Each air port of a small gripper needs a fitting that limits how fast the jaws move and takes the user's hose fitting.

- Housing: M5 port with 5.1 mm of thread
- Polyamide sealing ring under the fitting: 5.1 × 7.7 × 0.6 mm
- Hose fitting: M5 stud, in line with the port
- The fitting and its ring may project 10 mm from the housing
- One stroke takes 5 cm³ at 6 bar and should last no more than 0.15 s, but not be much faster than half of that, as the piston strikes a stop
- Tightened by spanner; coolant mist; up to 6.5 bar
- 3,000 a year

A fixed orifice is enough, as the stroke's volume is always the same. 5 cm³ at 7 bar absolute is 35 cm³ of free air. A 0.8 mm hole passes roughly 0.5 l/s, so about 0.07 s before the exhaust side adds its part; this needs a test.

I turn it from 7 mm hexagon bar in free-cutting brass, so the spanner flats come with the stock, and nickel-plate it against the coolant. The body is 8 mm long and has a 5 mm deep M5 thread for the hose; with the ring it projects 8.6 mm.

The stud is 4.6 mm long and reaches 4 mm into the port, short of the end of its thread. A 0.4 mm collar at its root centres the sealing ring, with a 3.9 mm neck beyond it. A 1.5 mm bore from the stud's end keeps the fine hole short, about 1.5 mm. Three narrow grooves mark the body.

The model, in OpenSCAD:

```openscad
// Throttle.

$fn = 96;

MOUTH = 0.2;
PITCH = 0.8;
DRILL_POINT = 140;
PORT_THREAD = 5;
THROTTLE_AF = 7;
THROTTLE_L = 8;
THROTTLE_FACE_D = 6.8;
MARK_FIRST = 1.2;
MARK_PITCH = 1;
MARK_W = 0.4;
MARK_D = 7.6;
STUD_L = 4.6;
STUD_COLLAR_L = 0.4;
STUD_NECK_D = 3.9;
STUD_NECK_L = 1.2;
STUD_CHAMFER = 0.5;
THROTTLE_TAP = 5;
THROTTLE_DRILL = 6.3;
STUD_BORE_D = 1.5;
STUD_BORE_DEPTH = 4;
ORIFICE_D = 0.8;

eps = 0.01;
r = PORT_THREAD / 2;
corner = THROTTLE_AF / sqrt(3);

// The length of a drill's point.
function point_length(d) = d / 2 / tan(DRILL_POINT / 2);

function mark_heights() = [for (k = [0:2]) THROTTLE_L - MARK_FIRST - k * MARK_PITCH];

// A drilled hole down from z = 0, with the drill's point below its depth.
module hole(d, depth) {
    rotate_extrude()
        polygon([[0, eps], [d / 2, eps], [d / 2, -depth], [0, -depth - point_length(d)]]);
}

// A blind tapped hole, plain at its major diameter.
module tapped(d, tap, drill) {
    translate([0, 0, -tap])
        cylinder(d = d, h = tap + eps);
    translate([0, 0, -MOUTH])
        cylinder(r1 = d / 2, r2 = d / 2 + MOUTH + eps, h = MOUTH + eps);
    hole(d - PITCH, drill);
}

module body() {
    rim = THROTTLE_FACE_D / 2;
    intersection() {
        cylinder(r = corner, h = THROTTLE_L, $fn = 6);
        rotate_extrude()
            difference() {
                polygon([
                    [0, -eps], [rim + 1, -eps], [rim + 1, THROTTLE_L - tan(30)],
                    [rim, THROTTLE_L], [0, THROTTLE_L]
                ]);
                for (z = mark_heights())
                    translate([MARK_D / 2, z - MARK_W / 2])
                        square([1, MARK_W]);
            }
    }
}

module stud() {
    rotate_extrude()
        polygon([
            [0, eps], [0, -STUD_L], [r - STUD_CHAMFER, -STUD_L], [r, STUD_CHAMFER - STUD_L],
            [r, -STUD_NECK_L], [STUD_NECK_D / 2, -STUD_NECK_L],
            [STUD_NECK_D / 2, -STUD_COLLAR_L], [r, -STUD_COLLAR_L],
            [r, eps]
        ]);
}

difference() {
    union() {
        body();
        stud();
    }

    // The hose's port, the orifice and the way out
    translate([0, 0, THROTTLE_L])
        tapped(PORT_THREAD, THROTTLE_TAP, THROTTLE_DRILL);
    translate([0, 0, -STUD_L - eps])
        cylinder(d = ORIFICE_D, h = STUD_L + THROTTLE_L + 2 * eps);
    translate([0, 0, -STUD_L])
        rotate([180, 0, 0])
            hole(STUD_BORE_D, STUD_BORE_DEPTH);
}
```
